A spring unit helps lift a robot's lower arm. This part is its rear end: it hangs the unit between two ears and houses the springs' moving end. Datum: the trunnion axis; forward is toward the arm.

- Ears: inner faces 207 mm to each side. In each side goes a bearing 72 mm across and 22 wide, with a seal 72 × 8 outside it.
- In front, a tube 324 mm outside and 308 inside begins 95 mm forward. Six M16 rods on a 356 mm circle pull the unit's front end against this part.
- Inside, springs 288 mm across and a 272 mm piston move. The piston comes back to 231 mm behind the axis, and its 30 mm screw head to 251. A 50 mm rod draws it forward at up to 250 mm/s, out through the unit's front end, which also has six open 7 mm holes.
- Spring force 30 kN, shared by the trunnions.
- Air must get in and out; the screw must be reachable.
- At most 350 mm to the rear. Dusty; 300 a year.

The force enters at six rods and leaves at two trunnions, so the metal belongs between those. An iron casting puts it there. The rear skirt, which only covers the piston, is about 16 mm thick. At the mouth the bore narrows to 304 mm, and the thick ring outside it takes the M16 threads, 32 mm deep.

Each trunnion boss reaches 202 mm out, 5 mm short of its ear, and widens toward the mouth, so that the 15 kN per side runs straight to the rods. Its seat is 30 mm deep for bearing and seal.

The tube sits in a recess 5 mm deep in the mouth. The floor's inner face lies 240 mm back, 9 mm clear of the piston. A 96 mm opening gives the screw head room and lets a wrench in; a screwed cover closes it. Vents drilled under that cover would leave air only its unsealed joint to pass, and dust or paint can close that. So a groove 12 mm wide and 6 deep, cast into the floor's outer face, runs from the opening down to 15 mm past the edge of the 150 mm cover. Air can also go forward: the piston clears the 304 mm bore by 16 mm all round, and six 7 mm holes go through the front end. Only the rod changes the room inside, by 1963 mm² × 250 mm/s = 0.49 litres a second, which passes the holes' 231 mm² at about 2 m/s. If they clog, it passes the groove's 69 mm² alone at about 7 m/s, which is still easy.

The screw also holds back the springs. Undone while the piston stands forward, it lets up to 30 kN throw the piston to the rear, and screw and wrench out through the opening. So a metal warning plate, 120 × 50 mm, is glued to the painted rear face above the cover, where it stays in sight when the cover is off. It says to undo the screw only with the arm upright and held. The piston is then fully back, and the floor catches it after 9 mm, while the screw is still in its thread.

The part in build123d (millimetres):

```python
"""Balancer can."""

from collections import namedtuple
from functools import cache
from math import asin, atan2, copysign, cos, hypot, pi, radians, sin
from build123d import *

DRAFT, LEAD_IN = 1.5, 1
PRESS = 0.03
PITCH = {4: 0.7, 5: 0.8, 6: 1, 8: 1.25, 10: 1.5, 12: 1.75, 16: 2, 20: 2.5, 24: 3}
CLEAR = {4: 4.5, 5: 5.5, 6: 6.6, 8: 9, 10: 11, 12: 13.5, 16: 17.5, 20: 22}
HEAD = {4: 7, 5: 8.5, 6: 10, 8: 13, 10: 16, 12: 18, 16: 24, 20: 30}  # ISO 4762
HUB = "hub"
COUNTERSINK = 2.25
DOWN = (Align.CENTER, Align.CENTER, Align.MAX)
Seat = namedtuple("Seat", "name face d depth was fit", defaults=(0, False))  # a bore; was: the hole that is there before it
Holes = namedtuple("Holes", "name face points d depth kind sink", defaults=("tap", 0))  # tap, tap through, clear, countersunk, drill, blind, ream; sink: counterbore
Bearing = namedtuple("Bearing", "bore outside width")


def polar(radius, angle):
    return radius * cos(radians(angle)), radius * sin(radians(angle))


def ring(circle, count, start=0):
    return [polar(circle / 2, start + 360 * k / count) for k in range(count)]


def facing(way, x=0, y=0, z=0):
    """A face at that point that looks along way."""
    return Plane((x, y, z), x_dir=(0, 0, 1) if way[0] else (1, 0, 0), z_dir=way)


def near(x=0, y=0, z=0):
    return facing((0, 0, 1), x, y, z)


def far(x=0, y=0, z=0):
    return facing((0, 0, -1), x, y, z)


TRUNNION_BEARING = Bearing(50, 72, 22)
TRUNNION_SEAL = Bearing(60, 72, 8)
CAN_REAR, CAN_COLLAR, CAN_MOUTH, CAN_D, CAN_BORE, CAN_BOSS = -260, 34, 100, 384, 304, 202
BARREL_D = 324
TIE_CIRCLE, TIE_RODS = 356, 6
BARREL_SEAT = 5
AIR_GROOVE, GROOVE_DEPTH = [(40, -6, 3), (90, -6, 3), (90, 6, 3), (40, 6, 3)], 6  # from the opening past the cover's edge; x points down


def outline(nodes, inset=0):
    """A face inside nodes, counter-clockwise: (x, y, r) is a corner rounded by r, (x, y, r, HUB) a circle that the outline wraps (or keeps out of, if r < 0)."""
    def headings(circles):
        return [atan2(b[1] - a[1], b[0] - a[0]) - asin((b[2] - a[2]) / hypot(b[0] - a[0], b[1] - a[1])) for a, b in zip(circles, circles[1:] + circles[:1])]

    ways, arcs = headings([(x, y, r if hub else 0) for x, y, r, *hub in nodes]), []
    for (x, y, r, *hub), before, after in zip(nodes, ways[-1:] + ways, ways):
        turn = (after - before) % copysign(2 * pi, r) if hub else (after - before + pi) % (2 * pi) - pi
        if not hub:
            r = copysign(r, turn)
            r = max(r, inset + 3) if turn > 0 and inset > 0 else r
            x, y = x - r * sin(before + turn / 2) / cos(turn / 2), y + r * cos(before + turn / 2) / cos(turn / 2)
        arcs.append(Edge.make_three_point_arc(*[(x + (r - inset) * sin(a), y - (r - inset) * cos(a)) for a in (before, before + turn / 2, after)]))
    return Face(Wire([edge for a, b in zip(arcs, arcs[1:] + arcs[:1]) for edge in (a, Edge.make_line(a @ 1, b @ 0))]))


def slab(shape, z0, z1, parting=None, edge=0, inset=0, draft=DRAFT, on=Plane.XY):
    """An outline from z0 to z1, drafted away from the parting if there is one. edge rounds both rims, or (lower, upper)."""
    face = shape if isinstance(shape, Face) else outline(shape, inset)
    with BuildPart(mode=Mode.PRIVATE) as body:
        if parting is None:
            extrude(face.moved(Pos(0, 0, z0)), z1 - z0, dir=(0, 0, 1))
        else:
            if z1 > parting:
                extrude(face.moved(Pos(0, 0, parting)), z1 - parting, taper=draft)
            if z0 < parting:
                extrude(-face.moved(Pos(0, 0, parting)), parting - z0, taper=draft)
        for end, radius in zip((0, -1), edge if isinstance(edge, tuple) else (edge, edge)):
            if radius:
                fillet(body.edges().group_by(Axis.Z)[end], radius)
    return body.solid().moved(on.location)


def chamfered(profile):
    """The half section of (diameter, z) corners; a third number is that corner's chamfer."""
    points = []
    for before, (d, z, *broken), after in zip(profile[-1:] + profile, profile, profile[1:] + profile[:1]):
        corner = Vector(d / 2, 0, z)
        points += [corner + (Vector(p[0] / 2, 0, p[1]) - corner).normalized() * broken[0] for p in (before, after)] if broken else [corner]
    return points


def turned(profile, on=Plane.XY):
    return Solid.revolve(Face(Wire.make_polygon(chamfered(profile))), 360, Axis.Z).moved(on.location)


def cut(*solids):
    add(list(solids), mode=Mode.SUBTRACT)


def bore(*seats):
    """Bores the seats into the piece being built; one that takes a bearing or pilot has a lead-in."""
    for seat in seats:
        mouth = [(seat.d, -LEAD_IN), (seat.d + 2 * LEAD_IN, 0)] if seat.fit else [(seat.d, 0)]
        cut(turned([(0, -seat.depth), (seat.d, -seat.depth), *mouth, (0, 0)], seat.face))


def drilled(holes):
    """Diameter and depth of the drill for a pattern of holes."""
    if holes.kind.startswith("tap"):
        return round(holes.d - PITCH[holes.d], 1), holes.depth + 3 * PITCH[holes.d] * (holes.kind == "tap")
    return CLEAR[holes.d] if holes.kind in ("clear", "countersunk") else holes.d, holes.depth


def drill(*patterns):
    """Drills, taps and counterbores patterns of holes in the piece being built."""
    for holes in patterns:
        steps = {drilled(holes)}
        if holes.kind.startswith("tap"):
            steps.add((holes.d, holes.depth))
        if holes.sink:
            steps.add((HEAD[holes.d] + 2, holes.sink))
        with Locations(holes.face), Locations(*holes.points):
            for d, depth in sorted(steps):
                Cylinder(d / 2, depth, align=DOWN, mode=Mode.SUBTRACT)
            if holes.kind == "countersunk":
                CounterSinkHole(CLEAR[holes.d] / 2, COUNTERSINK * holes.d / 2, holes.depth, 90)


@cache
def can_casting():
    with BuildPart() as can:
        add(turned([(0, CAN_REAR), (CAN_D - 56, CAN_REAR), (CAN_D - 8, CAN_REAR + 42), (CAN_D + 4, CAN_COLLAR), (CAN_D + 14, CAN_COLLAR), (CAN_D + 17, CAN_MOUTH), (0, CAN_MOUTH)]))
        fillet(can.edges().filter_by(GeomType.CIRCLE).sort_by(Axis.Z)[:2], 16)
        boss = [(0, 0, 56, HUB), (66, CAN_MOUTH + 10, 4), (-66, CAN_MOUTH + 10, 4)]
        add(slab(boss, -CAN_BOSS, CAN_BOSS, on=Plane.XZ))
        split(bisect_by=far(z=CAN_MOUTH))
        cut(turned([(0, CAN_REAR), (96, CAN_REAR), (98, CAN_REAR + 20), (CAN_D - 76, CAN_REAR + 20), (CAN_D - 38, CAN_REAR + 52), (CAN_D - 34, -90), (CAN_BORE + 20, -55), (CAN_BORE + 20, 15), (CAN_BORE, 45), (CAN_BORE, CAN_MOUTH), (0, CAN_MOUTH)]))
        cut(slab(AIR_GROOVE, CAN_REAR, CAN_REAR + GROOVE_DEPTH, CAN_REAR, draft=5))
    return can.part


CAN_SIDES = [facing((0, side, 0), y=side * CAN_BOSS) for side in (-1, 1)]
TRUNNION_DEPTH = TRUNNION_SEAL.width + TRUNNION_BEARING.width
CAN_BEARING_SEATS = [[Seat("trunnion bearing", face, TRUNNION_BEARING.outside - PRESS, TRUNNION_DEPTH, 0, True), Seat("relief", face.offset(-TRUNNION_DEPTH), 64, 2)] for face in CAN_SIDES]
CAN_BARREL_SEAT = Seat("barrel", near(z=CAN_MOUTH), BARREL_D + 1, BARREL_SEAT, CAN_BORE - 2)
TIE_HOLES = Holes("tie rods", near(z=CAN_MOUTH), ring(TIE_CIRCLE, TIE_RODS, 30), 16, 32)
CAN_COVER_SCREWS = Holes("cover screws", far(z=CAN_REAR), ring(124, 4, 45), 6, 20, "tap through")  # a warning plate is glued on above the cover


@cache
def make_balancer_can():
    with BuildPart() as can:
        add(can_casting())
        bore(CAN_BARREL_SEAT, *CAN_BEARING_SEATS[0], *CAN_BEARING_SEATS[1])
        drill(TIE_HOLES, CAN_COVER_SCREWS)
    return can.part


result = make_balancer_can()
```
